- Stiffens the left edge of a steel lid from which a swivelling lifting head hangs. A mirrored one serves the right edge.
- Datum: swivel axis and the lid's underside, y to the rear.
- Lid: 12 mm thick, edge at x = −74 from y = −38 to 21, then drawn in by 20° to x = −42 at y = 108.
- Rear: an upright plate with its face at y = 108, reaching 26 mm below the lid. Rib, lid and plate are joined for good.
- Keep clear of a fixed ring, 66.5 mm in radius and 19 mm high, under the lid, and of a turning body, 62.5 mm in radius, from 20 mm down.
- The lid is bent by up to 250 N m at the rear plate.
- 30 a year.

Bending grows from the nose to the rear plate, so the rib's depth grows too: 4 mm at the front, 12 mm at the bend, 24 mm at the plate. There, two such ribs make the 12 mm lid about six times as stiff, and their lower edges see roughly 88 MPa, which S235 takes.

One strip of 4 mm sheet, laser-cut to this outline and bent once by 20°, follows the lid's edge without a joint at the corner. The bend has a 4 mm inside radius.

It stands 2.5 mm in from the edge, which leaves a ledge for the outer weld. Its inner face is then 67.5 mm from the centreline, 1 mm clear of the fixed ring. The part deeper than 20 mm lies well behind the turning body. The front leg is 53 mm long and ends before the lid's corner.

The part in FreeCAD (millimetres):

```python
"""Lid rib left. Its upper edge lies along x, with the bend at x = 0."""

import math
import FreeCAD as App
import Part
from FreeCAD import Vector

LID_TAIL_Y = 108
LID_TAPER = 20
RIB_T = 4
RIB_R = 4
RIB_Y0 = -34
RIB_Y1 = 19
RIB_DEPTHS = (4, 12, 24)  # at the nose, the bend and the end plate
RIB_FRONT_L = RIB_Y1 - RIB_Y0
RIB_REAR_L = (LID_TAIL_Y - RIB_Y1 - (RIB_R + RIB_T) * math.sin(math.radians(LID_TAPER))) / math.cos(math.radians(LID_TAPER))


def polygon(*points):
    points = [Vector(*p) for p in points]
    return Part.Face(Part.makePolygon(points + points[:1]))


nose, knee, tail = RIB_DEPTHS
hinge = Vector(0, 0, RIB_R + RIB_T)
hinge_dir = Vector(0, -1, 0)

front = polygon((-RIB_FRONT_L, 0, 0), (-RIB_FRONT_L, -nose, 0), (0, -knee, 0), (0, 0, 0)).extrude(Vector(0, 0, RIB_T))
bend = polygon((0, -knee, 0), (0, 0, 0), (0, 0, RIB_T), (0, -knee, RIB_T)).revolve(hinge, hinge_dir, LID_TAPER)
rear = polygon((0, 0, 0), (0, -knee, 0), (RIB_REAR_L, -tail, 0), (RIB_REAR_L, 0, 0)).extrude(Vector(0, 0, RIB_T))
rear.Placement = App.Placement(Vector(0, 0, 0), App.Rotation(hinge_dir, LID_TAPER), hinge)

rib = front.multiFuse([bend, rear]).removeSplitter()

result = rib
Part.show(result)
```
